- Holds one end of a specimen slide flat on a toy microscope's stage, yet lets a finger push the slide about.
- It sits on a swivelling post: body Ø10, top 5.3 mm above the stage, with a Ø4 shank standing up from it, riveted over the part to a Ø6 head.
- The slide is 1 to 1.5 mm thick. Its middle line passes 24 mm in front of the post's axis, and it is 21 to 26 mm wide.
- Wanted force: 0.5 to 2 N.
- The slide is pushed in from the front, under the part's free end.
- A lens nose, Ø11.6 at its end, comes within 0.7 mm of the slide, 22 mm to the side of the post. Keep the free end slim.
- Damp fingers and spilt water.
- Two per microscope, 200,000 a year.

This is a leaf spring, so it is stamped from stainless spring steel, 0.3 mm thick, in a progressive die, then tumbled and passivated against wet fingers.

It touches the slide 28.4 mm from the post's axis, 4.4 mm past the slide's middle, so both slide widths are held well inside their edges. Free, that line lies on the bare stage; a slide lifts it by its own thickness, and the shape is drawn as lifted by a 1.5 mm one. A slide bends it up from the edge of the rivet's head, 3 mm from the post's axis. With 25.4 mm of free length and a mean width near 9.5 mm, the stiffness is about 0.75 N/mm. That gives 0.75 N on a thin slide and 1.1 N on a thick one.

The strip is 11.5 mm wide at the post, to cover its top, and narrows to 5.5 mm at the tip, clear of the lens. The last 3.5 mm turn up, so a slide pushed in lifts the clip by itself. The hole is Ø4.2 for the shank, and the bends have a 2 mm radius.

CAD program (OpenSCAD, mm):

```openscad
// Stage clip, as a 1.5 mm slide lifts it; z = 0 is the post's top, 5.3 mm above the stage.

$fn = 96;

FIT = 0.2;
POST_H = 5.3;
POST_PIN = 4;
CLIP_T = 0.3;
CLIP_R = 2;
CLIP_W = 11.5;
CLIP_TIP_W = 5.5;
CLIP = [[-CLIP_W / 2, CLIP_T / 2], [8, CLIP_T / 2], [19, -3.2], [29, -3.7], [32.5, -1.5]];  // middle of the strip
TAIL_R = CLIP_W / 2 - 0.5;
TIP_R = 1.5;

function heading(a, b) = atan2(b.y - a.y, b.x - a.x);
function normal(angle) = [-sin(angle), cos(angle)];
function reversed(points) = [for (i = [len(points) - 1 : -1 : 0]) points[i]];

// Arc around one corner of the middle line, shifted sideways by shift.
function bend(corner, before, after, radius, shift) =
    let (
        turn = after - before,
        reach = radius * tan(abs(turn) / 2),
        start = corner - reach * [cos(before), sin(before)],
        centre = start + sign(turn) * radius * normal(before),
        steps = ceil(abs(turn) * $fn / 360)
    )
    [for (i = [0 : steps])
        centre + (shift - sign(turn) * radius) * normal(before + turn * i / steps)];

// One face of the sheet, from the first point to the last.
function face(middle, radius, shift) =
    let (
        last = len(middle) - 1,
        angles = [for (i = [0 : last - 1]) heading(middle[i], middle[i + 1])]
    )
    concat(
        [middle[0] + shift * normal(angles[0])],
        [for (i = [1 : last - 1])
            each bend(middle[i], angles[i - 1], angles[i], radius, shift)],
        [middle[last] + shift * normal(angles[last - 1])]
    );

// Sheet that is bent along a middle line.
module strip(middle, thickness, radius, width) {
    upper = face(middle, radius + thickness / 2, thickness / 2);
    lower = face(middle, radius + thickness / 2, -thickness / 2);
    rotate([90, 0, 90])
        linear_extrude(width, center = true)
            polygon(concat(upper, reversed(lower)));
}

// The clip seen from above; it points along +y.
module clip_outline() {
    tail = CLIP[0].x;
    knee = CLIP[1].x;
    tip = CLIP[len(CLIP) - 1].x - 0.1;

    hull() {
        for (side = [-1, 1])
            translate([side * (CLIP_W / 2 - TAIL_R), tail + TAIL_R])
                circle(TAIL_R);
        translate([-CLIP_W / 2, 0])
            square([CLIP_W, knee]);
        offset(r = TIP_R)
            offset(delta = -TIP_R)
                polygon([
                    [CLIP_W / 2, knee], [CLIP_TIP_W / 2, tip],
                    [-CLIP_TIP_W / 2, tip], [-CLIP_W / 2, knee]
                ]);
    }
}

module blank() {
    linear_extrude(2 * POST_H, center = true)
        clip_outline();
}

module clip() {
    difference() {
        intersection() {
            strip(CLIP, CLIP_T, CLIP_R, 2 * CLIP_W);
            blank();
        }
        cylinder(h = 2 * POST_H, d = POST_PIN + FIT, center = true);
    }
}

clip();
```
